This is the top plate of a toy crane's two-deck base. It ties the walls below to the two mast frames above. Datum: midway between the centres of the two mast tabs, y to the rear.

- Walls: barbed tabs come up from below, 3 mm thick and 15.5 mm wide. Four are at (±41, ±15.25), wide along y, and one at (0, -54), wide along x.
- Mast: barbed tabs come down at (±23.5, 0), 3 mm thick and 46 mm wide along y. Each has a 4 mm gap centred on y = 4. The frames must not lean or go in reversed.
- All barbs catch 3.25 mm past the face where the tab enters.
- A 5 mm hose drops through: allow its centre y = 28 to 45, and 2.5 mm either side.

With the boom held, the mast tips forward with 0.52 N m. The base may take 135 x 110 mm of desk. Pupils assemble it by hand, indoors. 10,000 a year.

The barbs fix the thickness: 3 mm plywood leaves them 0.25 mm of play. Every feature is a through cut, so I laser-cut it, with no tool to pay for.

The outline is 119.5 x 97 mm with a bowed front and rounded corners. It stays inside the desk limit and leaves wood around the front tab.

All tab slots are 3.25 mm wide for easy entry and 0.05 mm shorter than their tabs, so the ends locate. That width alone would let the mast lean. Each mast slot therefore narrows to 2.95 mm at two pairs of lands, 26 mm apart. A 3 mm bridge at y = 4 passes the gap in the tab and blocks a reversed frame.

The hose gets a round-ended hole, 11 x 27 mm, centred at y = 36.5. It leaves 5 mm of wood to the rear edge. There is also a 17 mm hole centred on the datum, 4.75 mm behind the middle of the outline.

CAD program (OpenSCAD, mm):

```openscad
// Upper deck.

$fn = 96;

PLY = 3;  // set to the measured thickness of each batch: every slot and notch follows it
SLOT_PLAY = 0.25;  // across a tab
GRIP = 0.05;  // a push fit, of notches and tabs
NOTCH = PLY - GRIP;
TAB_WIDTH = 15.5;
DECK_WIDTH = 97;
DECK_FRONT = -64.5;
DECK_REAR = 55;
DECK_BOW_RADIUS = 70;
DECK_FRONT_RADIUS = 23;
DECK_REAR_RADIUS = 22;
MIDDLE_HOLE = 17;
HOSE_HOLE_WIDTH = 11;  // the hose swings in it as the boom moves
HOSE_HOLE_LENGTH = 27;
HOSE_HOLE_Y = 36.5;
SIDE_SPACER_X = 41;
SIDE_TAB_PITCH = 30.5;
SIDE_SLOTS = [for (p = [[-1, 1], [1, 1], [1, -1], [-1, -1]]) [p.x * SIDE_SPACER_X, p.y * SIDE_TAB_PITCH / 2]];
FRONT_SPACER_Y = -54;
UPRIGHT_X = 23.5;
FOOT_TAB_WIDTH = 46;
LAND_LENGTH = 3;  // two tight lands in its slots keep an upright from leaning
LAND_PITCH = 26;
KEY_Y = 4;  // a bridge across the slot, off its middle: the mast goes in one way only
KEY_WIDTH = 3;

// The bowed front runs tangentially into the rounded front corners.
module deck_outline() {
    bow_y = DECK_FRONT + DECK_BOW_RADIUS;
    front_x = DECK_WIDTH / 2 - DECK_FRONT_RADIUS;
    rear_x = DECK_WIDTH / 2 - DECK_REAR_RADIUS;
    bow_angle = asin(front_x / (DECK_BOW_RADIUS - DECK_FRONT_RADIUS));
    front_y = bow_y - (DECK_BOW_RADIUS - DECK_FRONT_RADIUS) * cos(bow_angle);
    steps = 64;

    hull() {
        polygon([
            for (i = [0:steps])
                let (a = bow_angle * (2 * i / steps - 1))
                [DECK_BOW_RADIUS * sin(a), bow_y - DECK_BOW_RADIUS * cos(a)]
        ]);
        for (side = [-1, 1]) {
            translate([side * front_x, front_y]) circle(DECK_FRONT_RADIUS);
            translate([side * rear_x, DECK_REAR - DECK_REAR_RADIUS]) circle(DECK_REAR_RADIUS);
        }
    }
}

// The outline that both decks share, with the slots for the spacers, shorter than their tabs by grip.
module deck_blank(grip) {
    difference() {
        deck_outline();
        for (p = SIDE_SLOTS)
            translate(p) square([PLY + SLOT_PLAY, TAB_WIDTH - grip], center = true);
        translate([0, FRONT_SPACER_Y])
            square([TAB_WIDTH - grip, PLY + SLOT_PLAY], center = true);
    }
}

module foot_slot() {
    difference() {
        square([PLY + SLOT_PLAY, FOOT_TAB_WIDTH - GRIP], center = true);
        for (x = [-1, 1], y = [-1, 1])
            translate([x * (NOTCH + PLY) / 2, y * LAND_PITCH / 2])
                square([PLY, LAND_LENGTH], center = true);
        translate([0, KEY_Y]) square([2 * PLY, KEY_WIDTH], center = true);
    }
}

module hose_hole() {
    hull()
        for (side = [-1, 1])
            translate([0, side * (HOSE_HOLE_LENGTH - HOSE_HOLE_WIDTH) / 2])
                circle(d = HOSE_HOLE_WIDTH);
}

linear_extrude(height = PLY)
    difference() {
        deck_blank(GRIP);
        for (x = [-UPRIGHT_X, UPRIGHT_X])
            translate([x, 0]) foot_slot();
        circle(d = MIDDLE_HOLE);
        translate([0, HOSE_HOLE_Y]) hose_hole();
    }
```
